The back of a pipe crawler needs a guard that takes knocks when the machine backs into a wall, and that gives a hook something to pull.

- Body: two blind holes, 5.2 mm across and 14.5 deep, in the rear face, 97 mm apart at one height. Over each, M4 threads enter from above, 4 and 11 mm in from the face. The outer screw has a plain end, the inner one a 2.5 mm dog point.
- It must reach past a cable tail that stands 66 mm out of the rear face, 24 mm higher, and shield a gas valve that stands out 17 mm midway between the holes.
- A closed ring, 11 mm inside and 3 mm thick, hangs on it.
- Loads: 200 N straight back on the ring; 100 N up or down at the tip.
- Sewage, outdoors. 60 a year.

One bent rod does the whole job: two legs and a half circle of 48.5 mm radius, reaching 122 mm behind the body. It needs no weld and no tool beyond a bending former, and the ring is threaded on before fitting.

The holes suggest 5 mm rod. Taking the bend as half a ring, 200 N gives about 0.32 × 200 × 48.5 = 3,100 N mm, or 250 MPa. 100 N at the tip bends two legs with 12,200 N mm, or 500 MPa at the mouth. Soft stainless would stay bent, so the rod is 301 spring steel.

Each leg has a dimple, 2.7 mm wide and 1.5 deep, 11 mm inside the mouth. The dog point stands in it and takes the pull in shear. The rod is bent most at the mouth, so there it stays whole and the plain screw only presses on it.

The part in CadQuery (millimetres):

```python
"""Rear loop."""

import cadquery as cq

BODY_END = 218
LOOP_D = 5
LOOP_Y = 48.5
LOOP_IN = 14.5
LOOP_OUT = {"front": 144, "rear": 122}
LOOP_SCREW_X = 207
LOOP_DIMPLE = (2.7, 1.5)
SIDES = (-1, 1)

LOOP_DIMPLE_PLACES = [(LOOP_SCREW_X - BODY_END, s * LOOP_Y) for s in SIDES]
reach = LOOP_OUT["rear"]

path = (
    cq.Workplane("XY")
    .moveTo(-LOOP_IN, -LOOP_Y)
    .lineTo(reach - LOOP_Y, -LOOP_Y)
    .threePointArc((reach, 0), (reach - LOOP_Y, LOOP_Y))
    .lineTo(-LOOP_IN, LOOP_Y)
)
loop = (
    cq.Workplane("YZ", origin=(-LOOP_IN, -LOOP_Y, 0))
    .circle(LOOP_D / 2)
    .sweep(path)
)

dimple_d, dimple_depth = LOOP_DIMPLE
dimples = (
    cq.Workplane("XY", origin=(0, 0, LOOP_D / 2))
    .pushPoints(LOOP_DIMPLE_PLACES)
    .circle(dimple_d / 2)
    .extrude(-dimple_depth)
)

result = loop.cut(dimples)
```
